The stator of an eight-pole servo motor is built from these sheets. It has twelve teeth with one coil each, at 0°, 30° and so on, and runs at up to 5000 rpm.

About the axis: the shell's bore is 36.03 mm, with a groove 2.2 mm wide that reaches radius 18.8 mm at 45° and must clock the stack. The rotor is 19.2 mm across and needs 0.3 mm of air. The end insulators have 1 mm pegs at radius 16.1 mm, at 0°, 150° and 210°.

Slots get a 0.2 mm liner. Each coil has 114 turns of wire, 0.228 mm over its enamel, wound in place by a needle that needs a 1 mm lane. A tooth carries about 4.1 microweber per millimetre of stack. The stack is glued into the shell. At 52 a motor we need 1,040,000 a year.

Eight poles at 5000 rpm give 333 Hz, so eddy currents call for thin sheet: 0.35 mm M270-35A. A million a year justifies a progressive die.

The outside is 36 mm, a glue fit in the shell, and the bore 19.8 mm for the 0.3 mm gap. A 2 mm tab at 45° reaches radius 18.6 mm and runs in the shell's groove.

Teeth are 2.5 mm wide: 4.1 microweber over 2.5 mm² is 1.65 T, close to saturation. Wider teeth would take room from the copper. The slot floors lie at about 16 mm, which leaves some 2 mm of yoke. The slot mouth is 1.2 mm, just enough for the needle's lane.

Three 1.1 mm holes for the pegs sit behind teeth, where the yoke is deepest. Slot corners are rounded 0.4 mm, so the liner lies close.

CAD program (CadQuery, mm):

```python
"""Stator lamination."""

from math import asin, cos, radians, sin, sqrt
import cadquery as cq

LEAD_IN = 0.3
GROOVE_ANGLE = 45
SLOTS = 12
LAMINATION_T = 0.35
STATOR_D = 36
STATOR_BORE = 19.8
TAB_W = 2
TAB_R = 18.6
TOOTH_W, TOOTH_NECK, SLOT_FLOOR, SLOT_MOUTH, TIP_R, SLOT_CORNER_R, FLOOR_BEND_R, TIP_CORNER_R = 2.5, 10.75, 16, 1.2, 10.45, 0.4, 12, 0.2
PEG_HOLE = 1.1
PEG_R = 16.1
PEG_ANGLES = (0, 150, 210)
SLOT_PITCH = 360 / SLOTS


def polar(r, angle):
    return r * cos(radians(angle)), r * sin(radians(angle))


def circle_of(r, angles):
    return [polar(r, a) for a in angles]


def outline(corners, thickness):
    """A plate with a polygon of (x, y) or (x, y, corner radius)."""
    plate = cq.Workplane("XY").polyline([c[:2] for c in corners]).close().extrude(thickness)
    for x, y, radius in (c for c in corners if len(c) == 3):
        corner = cq.selectors.NearestToPointSelector((x, y, thickness / 2))
        plate = plate.edges("|Z").edges(corner).fillet(radius)
    return plate


def radial_bar(reach, width, thickness):
    """A tab that runs in the shell's groove."""
    return (
        cq.Workplane("XY")
        .rect(reach, width)
        .extrude(thickness)
        .edges("|Z")
        .fillet(LEAD_IN)
        .translate((reach / 2, 0, 0))
        .rotate((0, 0, 0), (0, 0, 1), GROOVE_ANGLE)
    )


def beside_tooth(along, across):
    """A point of the slot that lies on +x, from its place along and across the tooth at +y."""
    c, s = polar(1, SLOT_PITCH / 2)
    return along * c + across * s, along * s - across * c


def mirrored(half):
    return [*half, *[(c[0], -c[1], *c[2:]) for c in half[::-1] if c[1]]]


def slot_walls():
    """Half a slot, from the tooth's neck to the middle of its round floor."""
    side = TOOTH_W / 2
    arc = radians(SLOT_PITCH / 2) - asin(side / SLOT_FLOOR)
    return [
        beside_tooth(TOOTH_NECK, side),
        (*beside_tooth(sqrt(SLOT_FLOOR ** 2 - side ** 2), side), SLOT_CORNER_R),
        (SLOT_FLOOR / cos(arc), 0, FLOOR_BEND_R),
    ]


def slot_corners():
    return mirrored([(STATOR_BORE / 2 - 1, SLOT_MOUTH / 2), (TIP_R, SLOT_MOUTH / 2, TIP_CORNER_R), *slot_walls()])


slot = outline(slot_corners(), LAMINATION_T)
bore = cq.Workplane("XY").circle(STATOR_BORE / 2).extrude(LAMINATION_T)
pegs = (
    cq.Workplane("XY")
    .pushPoints(circle_of(PEG_R, PEG_ANGLES))
    .circle(PEG_HOLE / 2)
    .extrude(LAMINATION_T)
)

part = (
    cq.Workplane("XY")
    .circle(STATOR_D / 2)
    .extrude(LAMINATION_T)
    .union(radial_bar(TAB_R, TAB_W, LAMINATION_T))
    .cut(bore)
)
for i in range(SLOTS):
    part = part.cut(slot.rotate((0, 0, 0), (0, 0, 1), (i + 0.5) * SLOT_PITCH))

result = part.cut(pegs)
```
